- Turns a servo's rotation into push and pull on a wire pushrod.
- Datum: z 0 at the foot of the output spline, on its axis.
- Spline: 25 teeth, 5.9 mm over tips, 5.4 at roots, 3 mm long. No play is allowed on it.
- Retained by a 2.3 x 6 mm screw, head 4.4 across and 1.1 high, into the spline's end.
- The servo's housing ends at z −0.6. Free height ends at z 7.6.
- Pushrod wire is 1.2 mm and pulls 11.5 mm from the axis with up to 30 N. Builders also want shorter throws, may lead the wire off any side, and need to trim neutral finer than one tooth.
- Must come off and go on again with a screwdriver.
- 50,000 a year.

I give it four arms. A quarter turn on 25 teeth is 6.25 steps, so changing arms shifts neutral by a quarter of a tooth, 3.6°, and any side can be served.

Acetal, injection moulded, lets the wire turn in its hole with little wear and springs enough to grip the spline, whose socket is 0.02 mm tight. Each arm has 1.3 mm holes at 6.1, 8.8 and 11.5 mm.

The arms are 1.5 mm thick and taper outward. At the inner hole the arm is 5.4 mm wide, and 30 N acting 5.4 mm further out gives about 23 MPa, well under acetal's 65.

The arms start at z 3, clear of the housing, on an 8.2 mm hub. The screw clamps a 0.8 mm web, with its head sunk in a well below the rim. Eight small gussets stand round that rim.

CAD program (build123d, mm):

```python
"""Horn."""

import math
from build123d import *

DRAFT = 0.5
SPLINE_TEETH, SPLINE_D, SPLINE_ROOT_D, SPLINE_L, SPLINE_GRIP = 25, 5.9, 5.4, 3, 0.02  # the horn is tight on it
HORN_H = 4.5
HUB_D = 8.2
ARM_T = 1.5
HORN_HOLES, HORN_HOLE_D = (6.1, 8.8, 11.5), 1.3
ARM_TIP_R, ARM_ROOT, ARM_BLEND_R = 1.8, 3.15, 2.2
HORN_RIM_D, HORN_RIM_H, HORN_WELL_D, HORN_WEB = 7.2, 0.9, 6.1, 0.8
GUSSETS, GUSSET_R, GUSSET_T = 8, 4.5, 0.5
HORN_SCREW_HOLE_D = 2.5
SLOPE = math.tan(math.radians(DRAFT))
UP = (Align.CENTER, Align.CENTER, Align.MIN)
DOWN = (Align.CENTER, Align.CENTER, Align.MAX)
FORWARD = 90


def level(z):
    return Plane.XY.offset(z)


def polar(r, degrees):
    return (r * math.cos(math.radians(degrees)), r * math.sin(math.radians(degrees)))


def spline_outline(play=0):
    step = 360 / SPLINE_TEETH
    tooth = [(SPLINE_ROOT_D, -0.42), (SPLINE_D, -0.08), (SPLINE_D, 0.08), (SPLINE_ROOT_D, 0.42)]
    with BuildSketch() as outline:
        Polygon(*[polar(d / 2 + play, FORWARD + step * (k + part)) for k in range(SPLINE_TEETH) for d, part in tooth], align=None)
    return outline.sketch


def drafted_cylinder(r, height, align=UP, mode=Mode.ADD):
    """Radius r at the foot (UP) or at the head (DOWN), and narrower by the draft at the other end."""
    radii = (r, r - height * SLOPE)
    return Cone(*(radii if align == UP else radii[::-1]), height, align=align, mode=mode)


reach = HORN_HOLES[-1]
flare = math.degrees(math.atan2(ARM_ROOT, reach - ARM_ROOT) - math.asin(ARM_TIP_R / math.hypot(ARM_ROOT, reach - ARM_ROOT)))
tip_x, tip_y = polar(ARM_TIP_R, 90 - flare)
with BuildPart() as horn:
    with BuildSketch(level(HORN_H - ARM_T)) as cross:
        with PolarLocations(0, 4):
            Polygon((0, 0), (ARM_ROOT, -ARM_ROOT), (reach + tip_x, -tip_y), (reach + tip_x, tip_y), (ARM_ROOT, ARM_ROOT), align=None)
        with PolarLocations(reach, 4):
            Circle(ARM_TIP_R)
        fillet([v for v in cross.vertices() if math.hypot(v.X, v.Y) < reach / 2], ARM_BLEND_R)
    extrude(amount=ARM_T)
    fillet(horn.edges().group_by(Axis.Z)[-1], 0.25)
    with Locations((0, 0, HORN_H - ARM_T)):
        drafted_cylinder(HUB_D / 2, HORN_H - ARM_T, align=DOWN)
    with Locations((0, 0, HORN_H)):
        Cylinder(HORN_RIM_D / 2, HORN_RIM_H, align=UP)
    for k in range(GUSSETS):
        with BuildSketch(Plane.XZ.rotated((0, 0, 360 / GUSSETS * (k + 0.5)))):
            Polygon((HORN_WELL_D / 2, HORN_H), (GUSSET_R, HORN_H), (HORN_RIM_D / 2 - 0.1, HORN_H + HORN_RIM_H), (HORN_WELL_D / 2, HORN_H + HORN_RIM_H), align=None)
        extrude(amount=GUSSET_T / 2, both=True)
    with Locations((0, 0, SPLINE_L + HORN_WEB)):  # well for the screw's head
        Cone(HORN_WELL_D / 2 - 0.4, HORN_WELL_D / 2 + 0.05, HORN_H + HORN_RIM_H - SPLINE_L - HORN_WEB, align=UP, mode=Mode.SUBTRACT)
    extrude(spline_outline(-SPLINE_GRIP), SPLINE_L, mode=Mode.SUBTRACT)
    Cone(SPLINE_D / 2 + 0.1, SPLINE_ROOT_D / 2 - 0.05, 0.4, align=UP, mode=Mode.SUBTRACT)
    Hole(HORN_SCREW_HOLE_D / 2)
    for r in HORN_HOLES:
        with PolarLocations(r, 4):
            Hole(HORN_HOLE_D / 2)

result = horn.part
```
